Two batteries lie in a drawer that slides out of a mobile robot's base. One part over each must keep it down, and stop the drawer's rear from tipping up when the drawer is pulled far out.

Heights are from the deck's top, widths from the centreline:
- Battery: 181 mm wide, top at 31 mm. It must slide under freely.
- Drawer flanges and the cable clips on them: out to 108 mm, up to 10 mm high.
- Deck: holes at 135 mm on both sides. Hexagonal pillars, 14 mm across flats, are screwed down there, with M8 studs through the holes.
- Room ends at 160 mm to the sides and 60 mm up.
- The battery's edges push up with 200 N in all.
- Yearly need: 400.

A hat-shaped strip does this with no fasteners of its own: the pillars that stand there anyway clamp its two flanges, through 9 mm holes at 135 mm. It is 2 mm aluminium 5052, laser-cut and bent four times.

The web's underside is at 33 mm, 2 mm above the battery: free to slide, but with little room to tip. The legs' inner faces stand at 113 mm, 5 mm outside the drawer's flanges and clips.

Under load the web bows up, so the battery bears at its edges, 22.5 mm from the legs. Each takes 100 N: 100 × 22.5/(28 × 2²/6) = 121 MPa, against about 190 at yield. That settles the 28 mm width, which also covers the pillars' 14 mm feet.

CAD program (CadQuery, mm):

```python
"""Battery strap. A bridge under the upper pillars: it keeps a battery in the drawer, and the drawer level while it is drawn out. Here z counts from the floor: the deck's top is at z = 143."""

import cadquery as cq

SIDES = (1, -1)  # left, right
CLEAR = {3: 3.4, 4: 4.5, 5: 5.5, 6: 6.6, 8: 9}  # ISO 273, medium
CHASSIS_Z = 70
CHASSIS_T = 5
CHASSIS_TOP = CHASSIS_Z + CHASSIS_T
PILLAR_L = 65
PILLARS = [(s * 135, t * 112) for s in SIDES for t in SIDES]
LOWER_T = 3
DECK_W = 300
LOWER_Z = CHASSIS_TOP + PILLAR_L
LOWER_TOP = LOWER_Z + LOWER_T
BATTERY = (181, 77, 167)
SHEET_T = 2
DRAWER_Z = 95
STRAP_W, STRAP_HALF, STRAP_PLAY = 28, 113, 2

BATTERY_Z = DRAWER_Z + SHEET_T
STRAP_Z = BATTERY_Z + BATTERY[1] + STRAP_PLAY
half = STRAP_HALF
low = STRAP_Z
high = LOWER_TOP
flange = DECK_W / 2
width = STRAP_W
holes = [(s * PILLARS[0][0], 0) for s in SIDES]

line = [(-flange, high), (-half, high), (-half, low), (half, low), (half, high), (flange, high)]
inner = [
    (-flange, high + SHEET_T),
    (-half - SHEET_T, high + SHEET_T),
    (-half - SHEET_T, low + SHEET_T),
    (half + SHEET_T, low + SHEET_T),
    (half + SHEET_T, high + SHEET_T),
    (flange, high + SHEET_T),
]
channel = cq.Workplane("XZ").polyline(line + inner[::-1]).close().extrude(width / 2, both=True)

# Each bend has an inside radius of SHEET_T
for s in SIDES:
    for x, z, radius in (
        (half, high, 2 * SHEET_T),
        (half + SHEET_T, high + SHEET_T, SHEET_T),
        (half, low, SHEET_T),
        (half + SHEET_T, low + SHEET_T, 2 * SHEET_T),
    ):
        channel = channel.edges(cq.selectors.NearestToPointSelector((s * x, 0, z))).fillet(radius)

channel = (
    channel.copyWorkplane(cq.Workplane("XY", origin=(0, 0, high)))
    .pushPoints(holes)
    .circle(CLEAR[8] / 2)
    .cutBlind(SHEET_T)
)

result = channel
```
